- Keeps twenty 3 mm steel balls in place round a prosthetic wrist's quick-disconnect plug, also when the hand is off its socket.
- Datum: the plug's end. Locked, the balls' centres lie at z 8.7 on a 42.2 mm circle, evenly spaced, and stand 0.6 mm out of the plug's 44 mm diameter. To release, they must sink inside it.
- Inside runs a hardened steel race, 40.1 mm across, which pushes the balls out.
- A steel ring closes the space below at z 1.5, and a shoulder of the plug closes it above at z 10.3.
- At assembly the balls are already on the race when this piece goes on, from below.
- The locking force goes from race to ball to socket, past this piece. It creeps round as the hand turns.
- Grease and pocket dust. 200 a year.

The cage carries no locking force, but it rubs on hard steel in dusty grease. Acetal slides well there and doesn't scratch the race. It is turned from tube: 44 mm outside, 40.3 mm inside, 8.7 mm long, with 0.1 mm of play between ring and shoulder.

The pockets do the work. A ball mill of 3.175 mm, parallel to the tube's axis, cuts each from the top: it goes down centred on the balls' circle and runs inward to the bore, so it breaks through the outer surface only 2.7 mm wide. A 3 mm ball can stand out 0.6 mm there but can't fall through. Inward the pocket is open, and the ball is free to sink.

Each pocket is also open at the top, so the cage slides up over balls that are already in place. The plug's shoulder then closes it. The bottoms are round, from the cutter, and reach below the locked balls. About 3.1 mm of acetal remains between neighbouring pockets at the bore.

The part in CadQuery (millimetres):

```python
"""Ball cage. Its pockets keep the balls from falling out, and let them sink."""

import cadquery as cq

END_PLAY = 0.1
PLUG_D = 44
BALL_D = 3
BALL_COUNT = 20
BALL_CIRCLE = 21.1
BALL_PHASE = 4
BALL_POCKET = 3.175
POCKET_Z = 7.9
CAGE_FROM = 1.5
CAGE_TO = 10.3
RACE_D = 40.1


def turned(profile):
    """A body of revolution about z from (radius, z) corners."""
    return cq.Workplane("XZ").polyline(profile).close().revolve(360, (0, 0), (0, 1))


CAGE_BORE = RACE_D + 2 * END_PLAY
CAGE_OUTSIDE = [(PLUG_D / 2 - 0.4, CAGE_FROM), (PLUG_D / 2, CAGE_FROM + 0.4), (PLUG_D / 2, CAGE_TO - END_PLAY)]

pocket = (
    cq.Workplane("XY", origin=(0, 0, POCKET_Z - BALL_POCKET / 2))
    .center(-BALL_D / 2, 0)
    .slot2D(BALL_D + BALL_POCKET, BALL_POCKET)
    .extrude(2 * BALL_POCKET)
    .faces("<Z")
    .edges()
    .fillet(BALL_POCKET / 2 - 0.01)
)
pockets = (
    cq.Workplane("XY")
    .polarArray(BALL_CIRCLE, BALL_PHASE - 90, 360, BALL_COUNT)
    .eachpoint(lambda loc: pocket.val().moved(loc))
)
cage = turned([(CAGE_BORE / 2, CAGE_FROM), *CAGE_OUTSIDE, (CAGE_BORE / 2, CAGE_TO - END_PLAY)]).cut(pockets)

result = cage
```
